A toy bird's wing drive needs its middle gear: it takes the motor's speed down and passes it to a crank gear. Distances run aft from the front face of the crank gear's teeth.

- Input: 8-tooth acetal pinion, module 0.3, 20 degrees, shift +0.4, centres 8.1 mm; teeth from 7.3 to 9.7 mm. Ratio 5.75.
- Output: 36-tooth acetal crank gear, module 0.3, unshifted, centres 6.85 mm, teeth from 0 to 1.6 mm. Ratio 4.
- Fixed steel pin, 1 mm diameter, right through.
- Bearing faces at -0.4 and 9.4 mm.
- Ahead of the large wheel, fixed bosses end at 7.3 mm. The front end runs in a slot 4 mm wide.
- Motor torque 0.4 mN m at 20,000 rpm, 1 mN m stalled.
- Greased; 100,000 a year.

Both ratios fix the tooth numbers: 46 in and 9 out. One moulding carries both, so no joint has to pass the torque. Nylon suits it, because both mates are acetal and unlike plastics wear less on each other.

At stall the small end sees 5.75 mN m, or 4.3 N at its 1.35 mm pitch radius. Its teeth are shifted by +0.4 and have a 0.9 addendum, against undercut and pointed tips. They run the full 7.7 mm back to the wheel, so the long neck keeps its full section and draws straight from the mould.

The wheel is 1.2 mm wide and starts 0.4 mm behind the fixed bosses. Its web is thinned to 0.6 mm inside the rim, with a small blend.

A 1.05 mm bore runs on the pin. A nose of 0.3 mm in front and the hub behind are the only faces that can rub, with 0.1 mm of float at each end.

The part in build123d (millimetres):

```python
"""Reduction gear. z = 0 is the front face of its pinion, level with that of the crank gear's teeth; +z is forward, so the brief's distances run along -z.
The sizes named _Y run aft from a plane 1.2 mm behind that face."""

import math
from build123d import *

def sin(a):
    return math.sin(math.radians(a))


def cos(a):
    return math.cos(math.radians(a))


def tan(a):
    return math.tan(math.radians(a))


def polar(r, a, about=(0, 0)):
    return (about[0] + r * cos(a), about[1] + r * sin(a))


PLAY = 0.1  # end float
RUN = 0.05  # play of the running bores, which are greased
LEAD_IN = 0.15
LONG_PIN_D = 1
MODULE, PRESSURE_ANGLE, BACKLASH = 0.3, 20, 0.06
WHEEL_TEETH = 46
STEP_TEETH = 9
SHIFT, STUB = 0.4, 0.9  # profile shift and addendum of both pinions, in modules
CRANK_Y = -1.2
WHEEL_WEB = 0.6
GEAR_RIM = 0.7
GEAR_BLEND = 0.25
WHEEL_Y, WHEEL_T, STEP_HUB_D, STEP_NOSE = 6.5, 1.2, 2.1, 0.3
PLATE_Y = 8.2


def bore_mouth(part, d, z):
    """The rims of the bores of that diameter, at that height."""
    return part.edges().filter_by(GeomType.CIRCLE).filter_by(lambda e: abs(e.radius - d / 2) < 0.001 and abs(e.arc_center.Z - z) < 0.001)


def gear_outline(teeth, shift=0.0, addendum=1.0, turn=0.0):
    """Involute teeth; the first is centred on the bearing turn."""
    pitch_r = MODULE * teeth / 2
    base, tip, root = pitch_r * cos(PRESSURE_ANGLE), pitch_r + MODULE * (addendum + shift), pitch_r + MODULE * (shift - 1.25)
    thick = MODULE * (math.pi / 2 + 2 * shift * tan(PRESSURE_ANGLE)) - BACKLASH / 2

    def half_angle(r):
        involute = [math.tan(a) - a for a in (math.radians(PRESSURE_ANGLE), math.acos(min(base / r, 1)))]
        return math.degrees(thick / (2 * pitch_r) + involute[0] - involute[1])

    start = max(base, root)
    flank = (start, (start + tip) / 2, tip)
    with BuildSketch() as outline:
        with BuildLine():
            for k in range(teeth):
                a = turn + k * 360 / teeth
                for way in (-1, 1):
                    ThreePointArc([polar(r, a + way * half_angle(r)) for r in flank])
                    if start > root:
                        Line(*[polar(r, a + way * half_angle(start)) for r in (root, start)])
                Line(*[polar(tip, a + way * half_angle(tip)) for way in (-1, 1)])
                Line(polar(root, a + half_angle(start)), polar(root, a + 360 / teeth - half_angle(start)))
        make_face()
    return outline.sketch


pinion, wheel = gear_outline(STEP_TEETH, SHIFT, STUB), gear_outline(WHEEL_TEETH, -SHIFT)
wheel_z, length = CRANK_Y - WHEEL_Y, PLATE_Y - PLAY - CRANK_Y
with BuildPart() as gear:
    extrude(pinion, amount=-wheel_z, dir=(0, 0, -1))
    extrude(Pos(0, 0, wheel_z) * wheel, amount=WHEEL_T, dir=(0, 0, -1))
    with BuildSketch(Plane.XY.offset(wheel_z - WHEEL_WEB)):
        Circle(MODULE * (WHEEL_TEETH / 2 - 1.25 - SHIFT) - GEAR_RIM)
    extrude(amount=-WHEEL_T, mode=Mode.SUBTRACT)
    with BuildSketch(Plane.XY.offset(STEP_NOSE)):
        Circle(STEP_HUB_D / 2)
    extrude(amount=-length - STEP_NOSE)
    fillet(gear.edges().filter_by(GeomType.CIRCLE).filter_by_position(Axis.Z, wheel_z - WHEEL_WEB - 0.01, wheel_z - WHEEL_WEB + 0.01), GEAR_BLEND)
    with BuildSketch():
        Circle((LONG_PIN_D + RUN) / 2)
    extrude(amount=length, both=True, mode=Mode.SUBTRACT)
    chamfer(bore_mouth(gear, LONG_PIN_D + RUN, -length), LEAD_IN)

result = gear.part
```
